- Holds an M12 x 1 zeroing probe, pointing inward at a notch in a robot's turning tool flange.
- Datum: the fixed reducer flange, z = 0, and the turning axis.
- Fixing: two of the reducer's M8 screws, at ±12° on a 195 mm circle, with an 8 mm dowel hole midway between.
- The reducer's barrel, 180 mm across, rises from the flange.
- The turning skirt is 192 mm across from z = 18 and 196 mm from z = 42. Its notch runs from z = 18 to 32.
- The probe reaches 16 mm from its seat and should end 1 mm off the skirt.
- Loads: a probe's spring and a careless knock. The angle must stay true.
- 1,500 a year.

The probe's reach sets the main face: 96 + 1 + 16 = 113 mm from the axis. From there the holder is an L, milled from flat C45 bar.

The foot is 5 mm thick. An M8 head on it ends at z = 13, so the skirt turns 5 mm above. The foot is 58 mm wide to take both screws, and its inner edge is curved at 90.5 mm radius to clear the barrel by 0.5 mm. The screw holes are 9 mm. An 8 mm dowel between them fixes the angle. The screw clearance still lets the holder swing about 1° round the dowel, until the foot meets the barrel. But the dowel's axis lies only 1.5 mm outside the skirt's face, so that swing shifts the zero by no more than a few hundredths of a millimetre.

The post is 10 mm thick, which gives the fine M12 thread ten turns. Its inner face stands 7 mm off the skirt. It is 20 mm wide and stands clear of both screw heads. The probe sits at z = 28, within the notch, and the post ends at z = 38, below the skirt's wider step.

The model, in OpenSCAD:

```openscad
// Gauge holder. Holds the flange's gauge cartridge over the notch in the skirt; the origin lies on the flange's axis, on the reducer's flange.

$fn = 96;

eps = 0.01;

CLEARANCE_8 = 9;
DOWEL_D = 8;
GAUGE_D = 12;
TURN_CIRCLE = 195;
TURN_STEP = 12;

// foot; its inner edge and the post's two faces; width and height
HOLDER_T = 5;
HOLDER_W = 58;
HOLDER_RADII = [90.5, 103, 113];
HOLDER_POST = [20, 38];
HOLDER_AXIS = 28;
HOLDER_EDGE_X = TURN_CIRCLE / 2 - 11;

inner = HOLDER_RADII[0];
front = HOLDER_RADII[1];
back = HOLDER_RADII[2];

module around(circle, angles, z = 0) {
    for (a = angles)
        rotate([0, 0, a]) translate([circle / 2, 0, z]) children();
}

module plain(d, depth) {
    translate([0, 0, -depth - eps]) cylinder(d = d, h = depth + 2 * eps);
}

module foot() {
    linear_extrude(HOLDER_T)
        difference() {
            translate([HOLDER_EDGE_X, -HOLDER_W / 2])
                square([back - HOLDER_EDGE_X, HOLDER_W]);
            circle(inner, $fn = 360);
        }
}

module post() {
    translate([front, -HOLDER_POST[0] / 2, 0])
        cube([back - front, HOLDER_POST[0], HOLDER_POST[1]]);
}

difference() {
    union() {
        foot();
        post();
    }
    around(TURN_CIRCLE, [-TURN_STEP, TURN_STEP], HOLDER_T)
        plain(CLEARANCE_8, HOLDER_T);
    around(TURN_CIRCLE, [0], HOLDER_T)
        plain(DOWEL_D, HOLDER_T);
    translate([back, 0, HOLDER_AXIS]) rotate([0, 90, 0])
        plain(GAUGE_D, back - front);
}
```
